- Guides a drain valve's rod in a wash tub and holds down the spring that shuts it.
- Datum: the valve's seat, z = 0, on the rod's axis.
- Rod: 8.6 mm in diameter, upright, ending at z = 82 when shut; it lifts by 13 mm.
- Spring: 22 mm outside, 1.4 mm wire. It stands on the rod's 26 mm collar at z = 11.4. It must be 56.2 mm long when shut, and pushes with 20 N when lifted.
- Two posts for 4.2 mm screws, 31 mm either side of the axis, tops at z = 36. The tub floor beside them is at z = 25. The valve lies between them in a drain channel sunk into that floor, about 50 mm wide.
- A removable panel stands 26 mm from the axis, parallel to the line of the posts.
- Water must reach the valve freely.
- Detergent, lint, threads.
- 200,000 a year.

The spring decides the height: 11.4 + 56.2 puts its upper seat at z = 67.6. A bell does this and keeps threads off the coils inside it. It is 34 mm high with 2.4 mm walls, and stands on the posts, so water enters under its rim, along the channel and through an 11 mm gap above the tub floor. The spring reaches below that rim, by 24.6 mm when shut and 11.6 mm when lifted, and threads can catch on these bare coils. Before the mould is made, drain a tub with lint and threads in it many times over, and see that the valve still shuts tight.

At 46 mm across, the bell leaves 3 mm to the panel. Its two ears, 12 mm wide and 3 mm thick, lie along the line of the posts and so clear the panel too.

The strap that lifts the rod may pull a little sideways, so the guide is 14 mm long. Its bore tapers for moulding, and at its narrow end it leaves 0.5 mm of play on the rod, enough for some lint to pass without jamming.

Load is small, 10 N a screw, so PP is strong enough. It is injection moulded and parted under the ears.

CAD program (FreeCAD, mm):

```python
"""Valve cage. A bell on two ears, over the channel. It guides the rod, with 0.5 of play at the narrow end of its bore, and seats the spring.
z = 0 is the underside of the ears, 36 above the valve's seat; the line of the posts is x."""

import math
import FreeCAD as App
import Part
from FreeCAD import Vector

WALL, THIN_WALL = 3, 2.4
CLEAR = {3.5: 4, 4.2: 4.8, 4.8: 5.4, 6.3: 7}
CAGE_H = 34
CAGE_EAR = 31
ROD_D = 8  # in the valve's plug; the rod is 8.6 where it runs in the guide


def tan(angle):
    return math.tan(math.radians(angle))


def peg(d, z0, z1, angle):
    """A round boss or hole, d across at z0, narrowing by the draft toward z1."""
    h = abs(z1 - z0)
    return Part.makeCone(d / 2, d / 2 - h * tan(angle), h, Vector(0, 0, z0), Vector(0, 0, z1 - z0))


def slot(length, width, height):
    """An upright slot along x, length between the centres of its ends."""
    x, r = length / 2, width / 2
    edges = [
        Part.LineSegment(Vector(-x, -r, 0), Vector(x, -r, 0)).toShape(),
        Part.Arc(Vector(x, -r, 0), Vector(x + r, 0, 0), Vector(x, r, 0)).toShape(),
        Part.LineSegment(Vector(x, r, 0), Vector(-x, r, 0)).toShape(),
        Part.Arc(Vector(-x, r, 0), Vector(-x - r, 0, 0), Vector(-x, -r, 0)).toShape(),
    ]
    return Part.Face(Part.Wire(edges)).extrude(Vector(0, 0, height))


cage = peg(46, 0, CAGE_H, angle=2)
cage = cage.fuse(slot(2 * CAGE_EAR, 12, WALL)).removeSplitter()
cage = cage.cut(peg(46 - 2 * THIN_WALL, 0, CAGE_H - THIN_WALL, angle=2))
cage = cage.fuse(peg(ROD_D + 5.8, CAGE_H - 1, CAGE_H - 14, angle=1)).removeSplitter()
cage = cage.cut(peg(ROD_D + 1.4, CAGE_H - 14, CAGE_H, angle=0.6))
for s in (-1, 1):
    cage = cage.cut(Part.makeCylinder(CLEAR[4.2] / 2, WALL, Vector(s * CAGE_EAR, 0, 0)))

result = cage.removeSplitter()
Part.show(result)
```
